This part closes the gearbox that carries a robot's left wheel, and links it to a spring and a switch. Datum: pivot axis, x toward the wheel axle, y up, z outward; mm.

- Case edge at z 10: radius 15.8 about the pivot, 21.5 about x 55, wall 2. Screws of 2.2 at (−11, 0) and (40, ±16.7).
- 2 mm gear pins at x 14 and 32.6 end at z 12; a 9 mm bush at x 55 reaches z 14.
- The gears on the two pins reach z 9.85. Their gate marks, 1.2 wide at radius 2.4, face the lid and need room to run.
- Outer pivot: a fixed 8.3 bore, z 15.2 to 18.
- The arm swings 28° down. Its spring hooks on at (−3.5, 30.5), z 11, and pulls 13 N toward +x.
- A slot in a fixed roof (y 21.5 to 23.5, z 9.4 to 12.6) ends at x 10 and should stop the drop.
- With the arm down, a switch plunger at y 26.4, z 4, tip x 7.0, must be pressed by 0.7 to 2.
- 50,000 a year.

Four jobs meet here: lid, pivot, spring lever and switch trip. Glass-filled nylon is stiff enough for all of them in one moulding.

The lid is 2 mm thick, with a lapped rim 1 mm deep that enters the case. Bosses take the pins and the bush. Outside stands an 8 mm trunnion on an 11 mm shoulder, cored so that it doesn't sink.

A flat horn, 8 mm wide, rises through the roof's slot. It leans 14° away from the axle at rest and so 14° toward it when the wheel is down, which keeps the spring's lever nearly even. Its flank then meets the slot's end as the lower stop. The spring's 13 N act about 15 mm above the horn's root: 13 × 15/(2 × 8²/6) = 9 MPa, which is low for this material.

A 3.6 mm finger on the horn, 27 mm from the pivot, points inward to z 2.5. It swings 6.5 mm past the pivot and presses the plunger by 1.3 mm.

CAD program (CadQuery, mm):

```python
"""Left arm lid. With the outer trunnion, and the horn that the spring pulls. The horn's finger trips the lift switch as the wheel hangs free."""

import math
import cadquery as cq

DRAFT = 0.6  # on moulded walls, ribs and bosses
THIN = 2.0
CLEAR_S = 2.5
BOSS_S = 5.2
STAGES = [(0.5, 12, 44), (0.6, 12, 50), (0.8, 12, 44)]  # module, pinion, wheel
SHAFTS = [sum(m * (a + b) / 2 for m, a, b in STAGES[:k]) for k in range(4)]
ARM = SHAFTS[3]
CASE_DEPTH, CASE_R, HUB_OUT = 10, 21.5, 4
CASE_SCREWS = [(-11, 0), (40, -16.7), (40, 16.7)]
PIN_D = 2
BUSH_D = 9
GATE_GROOVE = (1.7, 3.1, 0.7)  # radii and depth of the grooves round the pins, in which the gears' gate marks run
WHEEL_D = 65
AXLE_Z, PIVOT_X, CASE_Y, DROP = WHEEL_D / 2, -ARM, 132, 28
TRUNNION_D = 8
HORN_R = 30.5
HORN_HALF = 4
HORN_LEAN = DROP / 2
FINGER_R, FINGER_D, FINGER_LENGTH = 27, 3.6, 7.5
HOUSING = (-74, 37, 107.3, 149.5)
SPRING_Z = 63
SPRING_D = 6.4
EYE_D, EYE_LUG = 1.6, (2.2, 4.2)  # eye for a spring's hook; length and width of the lug that the hook goes round


def tan(angle):
    return math.tan(math.radians(angle))


def polar(r, bearing, about=(0, 0)):
    return about[0] + r * math.cos(math.radians(bearing)), about[1] + r * math.sin(math.radians(bearing))


def cone(at, d, z0, z1, draft=DRAFT):
    """A round boss or bore from z0 to z1, narrowing on its way."""
    h = abs(z1 - z0)
    return cq.Workplane(obj=cq.Solid.makeCone(d / 2, d / 2 - h * tan(draft), h, cq.Vector(*at, z0), cq.Vector(0, 0, z1 - z0)))


def lead_in(at, d, z, way, size=0.4):
    """The chamfer for the mouth at height z of a bore that runs on toward way."""
    return cone(at, d + 2 * size, z, z + way * (size + 0.1), 45)


def horn_back(z, lean):
    """x of the back of a wheel arm's horn at height z, when it leans back by `lean`. In the robot's axes: x runs back from the wheel axle at rest, z up from the floor."""
    return PIVOT_X + HORN_HALF / math.cos(math.radians(lean)) + (z - AXLE_Z) * tan(lean)


CENTRE = (0, 0)
HORN_X = horn_back(SPRING_Z - SPRING_D / 2, -HORN_LEAN)
ARM_NOSE = 15.8
PINS, OUTPUT = [(x, 0) for x in SHAFTS[1:3]], (ARM, 0)

base = cq.Workplane("XY", origin=(0, 0, CASE_DEPTH))


def case_outline(nose, inset=0):
    """Two arcs and the tangents between them."""
    ra, rb = nose - inset, CASE_R - inset
    off = math.degrees(math.acos((ra - rb) / ARM))
    return (
        base.moveTo(*polar(ra, -off))
        .lineTo(*polar(rb, -off, OUTPUT))
        .threePointArc((ARM + rb, 0), polar(rb, off, OUTPUT))
        .lineTo(*polar(ra, off))
        .threePointArc((-ra, 0), polar(ra, -off))
        .close()
    )


def gear_lid(nose):
    top = CASE_DEPTH + THIN
    lap = (
        case_outline(nose, THIN + 0.2).extrude(-1)
        .cut(case_outline(nose, THIN + 1.3).extrude(-1))
        .cut(base.pushPoints(CASE_SCREWS).circle((BOSS_S + 1.5) / 2).extrude(-1))
        .cut(base.center((CASE_SCREWS[0][0] - nose) / 2, 0).rect(nose + CASE_SCREWS[0][0], 6).extrude(-1))
        .cut(base.center((24 + 41) / 2, 0).rect(41 - 24, 50).extrude(-1))
    )
    lid = case_outline(nose, 0.15).extrude(THIN, taper=DRAFT).union(lap)
    for at in PINS:
        lid = lid.union(cone(at, 5.4, top, CASE_DEPTH + HUB_OUT - 0.4))
    lid = lid.union(cone(OUTPUT, BUSH_D + 4, top, CASE_DEPTH + HUB_OUT))
    lid = lid.cut(base.pushPoints(PINS).circle((PIN_D + 0.06) / 2).extrude(THIN + 0.3))
    lid = lid.cut(base.pushPoints([OUTPUT]).circle((BUSH_D - 0.04) / 2).extrude(HUB_OUT))
    inner, outer, depth = GATE_GROOVE
    for at in PINS:
        groove = cone(at, 2 * outer, CASE_DEPTH, CASE_DEPTH + depth, 10).cut(cone(at, 2 * inner + 0.3, CASE_DEPTH + depth, CASE_DEPTH, 10))
        lid = lid.cut(lead_in(at, PIN_D, CASE_DEPTH, 1, 0.2)).cut(groove)
    lid = lid.cut(lead_in(OUTPUT, BUSH_D, CASE_DEPTH, 1, 0.3))
    return lid.cut(base.pushPoints(CASE_SCREWS).circle(CLEAR_S / 2).extrude(THIN))


top, shoulder, end = CASE_DEPTH + THIN, HOUSING[3] - 2.6 - CASE_Y, HORN_R + 3.2
eye_x, eye_y = HORN_X - PIVOT_X, SPRING_Z - AXLE_Z

horn = (
    cq.Workplane("XY", origin=(0, 12, CASE_DEPTH))
    .box(2 * HORN_HALF, end - 12, THIN, centered=(True, False, False))
    .edges("|Z and >Y")
    .fillet(1.5)
    .rotate((0, 0, 0), (0, 0, 1), HORN_LEAN)
)
lug = (
    cq.Workplane("XY", origin=(eye_x - 2, eye_y, CASE_DEPTH))
    .box(2 + EYE_LUG[0], EYE_LUG[1], THIN, centered=(False, True, False))
    .edges("|Z")
    .fillet(0.6)
)

result = (
    gear_lid(ARM_NOSE)
    .union(horn)
    .union(lug)
    .cut(base.center(eye_x - EYE_D / 2, eye_y).circle(EYE_D / 2).extrude(THIN))
    .union(cone(polar(FINGER_R, 90 + HORN_LEAN), FINGER_D, CASE_DEPTH, CASE_DEPTH - FINGER_LENGTH))
    .union(cone(CENTRE, TRUNNION_D + 3, top, shoulder))
    .union(cone(CENTRE, TRUNNION_D, shoulder, shoulder + 3.2))
    .cut(cone(CENTRE, 4.4, CASE_DEPTH, shoulder + 1.4))
)
```
